A drone's battery slides into its tail. This is the box round the cells, open at the rear. Datum: the centre of its front face.

- Guides in the bay: 42.9 mm apart and 23.3 mm in height at the box's mouth, 73.8 mm back; 41.4 and 21.8 mm at the front.
- Contents: two cells with padding, 35 mm wide and 19.6 mm thick, from 10.3 to 70.3 mm back.
- A circuit board, 34.8 x 17.9 x 0.8 mm, stands across the front, its front face 4.4 mm back. It must withstand the push of an eight-pole plug, and is fitted blind from the mouth.
- The board's socket, 17.6 x 5.0 mm, stands in an opening of 18 x 5.4 mm in the front, centred 4.55 mm above the datum. The plug's blades enter it there.
- A cap closes the mouth. A latch tail 4.6 mm high passes each side of the rim, 4.15 mm up.
- Flame-retardant; 100,000 a year.

The contents decide the wall. The box is 42.4 x 23.0 mm at its mouth and tapers by 0.6° a side, like the guides, which also frees it from a deep core. At the cells' front the inside height is 23.0 − 1.9 − 1.3 = 19.8 mm with 0.95 mm walls, against 19.6 for the stack. Walls much over 1.0 mm wouldn't fit. It is moulded in flame-retardant PC-ABS.

The board rests on four ledges inside the front. Two hooks, 0.9 mm thick with 0.45 mm barbs that catch 0.35 mm of the board, snap behind its ends and take the plug's push, so nobody has to reach a screw 70 mm down. A window in the front face under each barb lets the mould form it without a moving core.

The front's outer edges are rounded to 1.6 mm, which helps the box find its guides. Its inner corners have 0.6 mm. The rim is notched 1.6 mm deep on both sides for the latch tails.

CAD program (CadQuery, mm):

```python
"""Battery case, in the drone's coordinates: y runs to the tail and z up. The centre of the front face, the brief's datum, lies at (0, -23.8, 31.45)."""

import math
import cadquery as cq

WALL = 1.0
CASE_WALL = 0.95
SHUT_OFF, CORNER_R = 3.2, 0.6  # the lean of an edge along which two steels of a mould shut, and the radius in the corner between two walls
DECK_Z = 19.7
BOARD = 0.8
PACK_REAR = 65.8
PACK_L = 89.6
PACK_Z, PACK_NOSE, PACK_MOUTH, CASE_W, CASE_H, CASE_DRAFT = DECK_Z + 0.25, PACK_REAR - PACK_L, 50.0, 42.4, 23.0, 0.6
CELL_Y = -13.5
GAUGE_Y = -19.4
CONTACT_Z = 36.0
GAUGE_X, HOOK_W, HOOK_T, HOOK_BARB, HOOK_PLAY, HOOK_WINDOW = 17.4, 4.6, 0.9, 0.35, 0.1, 1.3  # two hooks behind the gauge board's ends take the push of the plug
LATCH_Z = 35.6
LATCH_X = 22.1
LATCH_ROOT = 48.4
LATCH_TAIL = (18.1, 19.12, 53.6, 2.3)  # reaches through the case's rim and bears on the inside of the cap: x, x, y, half height
PLUG_X = 9.0

CASE_MID = PACK_Z + CASE_H / 2


def soft(width, height, cut, y, z):
    """An upright oblong about (0, y, z) whose corners are rounded over the length cut."""
    a, b = width / 2, height / 2
    return (
        cq.Workplane("XZ", origin=(0, y, z))
        .moveTo(cut - a, -b)
        .lineTo(a - cut, -b)
        .bezier([(a, -b), (a, cut - b)], includeCurrent=True)
        .lineTo(a, b - cut)
        .bezier([(a, b), (a - cut, b)], includeCurrent=True)
        .lineTo(cut - a, b)
        .bezier([(-a, b), (-a, b - cut)], includeCurrent=True)
        .lineTo(-a, cut - b)
        .bezier([(-a, -b), (cut - a, -b)], includeCurrent=True)
        .close()
    )


def shell_body(width, height, cut, nose):
    """A soft oblong drawn from the case's mouth to its nose, narrowing with the case's draft."""
    narrow = 2 * (PACK_MOUTH - nose) * math.tan(math.radians(CASE_DRAFT))
    mouth_wire = soft(width, height, cut, PACK_MOUTH, CASE_MID).val()
    nose_wire = soft(width - narrow, height - narrow, cut, nose, CASE_MID).val()
    return cq.Workplane(obj=cq.Solid.makeLoft([mouth_wire, nose_wire], True))


def lean(height):
    """How far a shut-off moves aside over this height."""
    return height * math.tan(math.radians(SHUT_OFF))


def latch_seats():
    """Notches in the case's rim, through which the latches' tails pass."""
    inner, half = LATCH_TAIL[0] - 0.3, LATCH_TAIL[3] + 0.1
    return (
        cq.Workplane("XY")
        .box(LATCH_X - inner, PACK_MOUTH - LATCH_ROOT, 2 * half, centered=False)
        .translate((inner, LATCH_ROOT, LATCH_Z - half))
        .mirror("YZ", union=True)
    )


HOOK_X, HOOK_Y = GAUGE_X + HOOK_PLAY, GAUGE_Y + BOARD + HOOK_PLAY  # the root of each hook's barb


def hook_wedge():
    """The hooks and their windows narrow together from the case's nose."""
    return (
        cq.Workplane("ZX", origin=(0, PACK_NOSE, CASE_MID))
        .rect(HOOK_W, 2 * CASE_W)
        .extrude(CELL_Y - PACK_NOSE, taper=SHUT_OFF)
    )


def hook_pair(side):
    """A side view drawn up through the case, trimmed to the wedge, and its mirror image."""
    return (
        cq.Workplane("XY", origin=(0, 0, PACK_Z))
        .polyline(side)
        .close()
        .extrude(CASE_H)
        .intersect(hook_wedge())
        .mirror("YZ", union=True)
    )


def gauge_hooks():
    root, crest, tip = PACK_NOSE + WALL, GAUGE_X - HOOK_BARB, HOOK_Y + 1.7
    return hook_pair([(HOOK_X, root), (HOOK_X + HOOK_T + 0.06, root), (HOOK_X + HOOK_T, tip), (HOOK_X + 0.2, tip), (crest, HOOK_Y + 0.3), (crest, HOOK_Y), (HOOK_X, HOOK_Y)])


def hook_windows():
    """Through the nose, under each barb."""
    inner = HOOK_X - HOOK_WINDOW
    return hook_pair([(inner, PACK_NOSE), (HOOK_X + 0.05, PACK_NOSE), (HOOK_X, HOOK_Y), (inner + lean(HOOK_Y - PACK_NOSE), HOOK_Y)])


outside = shell_body(CASE_W, CASE_H, 4.2, PACK_NOSE).faces("<Y").edges().fillet(CORNER_R + WALL)
cavity = (
    shell_body(CASE_W - 2 * CASE_WALL, CASE_H - 2 * CASE_WALL, 3.6, PACK_NOSE + WALL)
    .faces("<Y")
    .edges()
    .fillet(CORNER_R)
)

# the gauge board lies on these
rests = (
    cq.Workplane("ZX", origin=(0, PACK_NOSE + 0.5, CASE_MID))
    .rarray(7 + 3.4, 2 * GAUGE_X - 1.2, 2, 2)
    .rect(7 - 3.4, 1.2)
    .extrude(GAUGE_Y - PACK_NOSE - 0.5, taper=1)
)

plug_opening = soft(2 * PLUG_X, 2 * 2.7, 0.3, PACK_NOSE + 2, CONTACT_Z).extrude(3)

result = (
    outside.cut(cavity)
    .union(rests)
    .union(gauge_hooks())
    .cut(plug_opening)
    .cut(latch_seats())
    .cut(hook_windows())
)
```
